A white plastic speedometer pointer needs a metal centre that grips its axle. The pointer is moulded round this part.

1. The axle's end is ground steel with a 1:50 taper, 2.1 mm long. It is 2.02 mm in diameter at the start of the taper and 1.98 mm at the tip.
2. The pointer must push on by hand, hold, and come off again to be reset to zero.
3. The taper starts level with the underside of the dial. The dial is 0.8 mm thick with a 5 mm hole, and this part turns in it. A fixed bush lies 0.5 mm below that level.
4. The pointer's plastic hub begins 1.4 mm above the dial's underside, and its cap ends 4.2 mm above it. The metal must not show from above.
5. Drive torque is 0.35 N mm. Lifting the pointer off must not pull the plastic from the metal.

The gauge is built 20,000 times a year.

Pushing on, gripping and releasing many times calls for metal. Free-cutting brass turns cleanly from bar and is reamed in the same chucking.

The bush is 3.2 mm long and starts level with the dial's underside, so it covers the whole taper and clears the fixed bush by 0.5 mm. The body is 3.0 mm in diameter, which leaves 1 mm all round in the dial's hole.

The bore has the axle's 1:50 taper, 2.02 mm at the mouth and 1.97 mm at its 2.3 mm depth, cut with a taper reamer. It seats along the whole taper and comes free with a pull. A straight 2.0 mm bore misses the hand fit. The axle is already 2.0 mm thick 1 mm above the start of its taper, so such a bush jams up to 1 mm too high. Forcing it home would stretch the bore's mouth by 1%, and brass yields at about 0.3%. A tapered bore only 0.01 mm too wide lets the bush sink 0.5 mm, onto the fixed bush, so the reamer's depth is set with a taper plug gauge. A narrower 1.85 mm drilling runs 0.5 mm further as room for the reamer. The top is closed, which keeps molten plastic out. It is only 0.4 mm thick, and a common 118° drill point is 0.56 mm long and would break through, so the drilling must be finished with a flat-ended drill.

A head 3.6 mm wide and 0.8 mm thick lies inside the plastic, so lifting the pointer pulls on a shoulder. The body is plain and round. Against 0.35 N mm the shrunk plastic's grip should be enough.

The part in FreeCAD (millimetres):

```python
"""Pointer bush, open end down.

It starts at the dial's underside, which is z = -2.9 here. The constants ending in _Z are heights in the whole gauge.
"""

import FreeCAD as App
import Part
from FreeCAD import Vector

DIAL_Z = 77.4
POINTER_Z = 80.3
NEEDLE_D = 2.02  # at the start of its taper
POINTER_TAPER = 1 / 50
NEEDLE_TOP_Z = 79.5
POINTER_BUSH_D = 3
POINTER_BUSH_L = 3.2
POINTER_HEAD = (3.6, 0.8)

BUSH_END, BUSH_TOP = DIAL_Z - POINTER_Z, DIAL_Z - POINTER_Z + POINTER_BUSH_L
POINTER_SEAT, REAMER_DRILL = NEEDLE_TOP_Z - DIAL_Z + 0.2, 1.85


def pointer_bush_room():
    head = Part.makeCylinder(POINTER_HEAD[0] / 2, POINTER_HEAD[1], Vector(0, 0, BUSH_TOP - POINTER_HEAD[1]))
    body = Part.makeCylinder(POINTER_BUSH_D / 2, POINTER_BUSH_L - POINTER_HEAD[1], Vector(0, 0, BUSH_END))
    return body.fuse(head)


# Tapered like the axle, so that it seats by hand and comes off again
seat = Part.makeCone(NEEDLE_D / 2, (NEEDLE_D - POINTER_SEAT * POINTER_TAPER) / 2, POINTER_SEAT, Vector(0, 0, BUSH_END))
drill = Part.makeCylinder(REAMER_DRILL / 2, POINTER_SEAT + 0.5, Vector(0, 0, BUSH_END))

bush = pointer_bush_room().cut(seat).cut(drill).removeSplitter()

result = bush
Part.show(result)
```
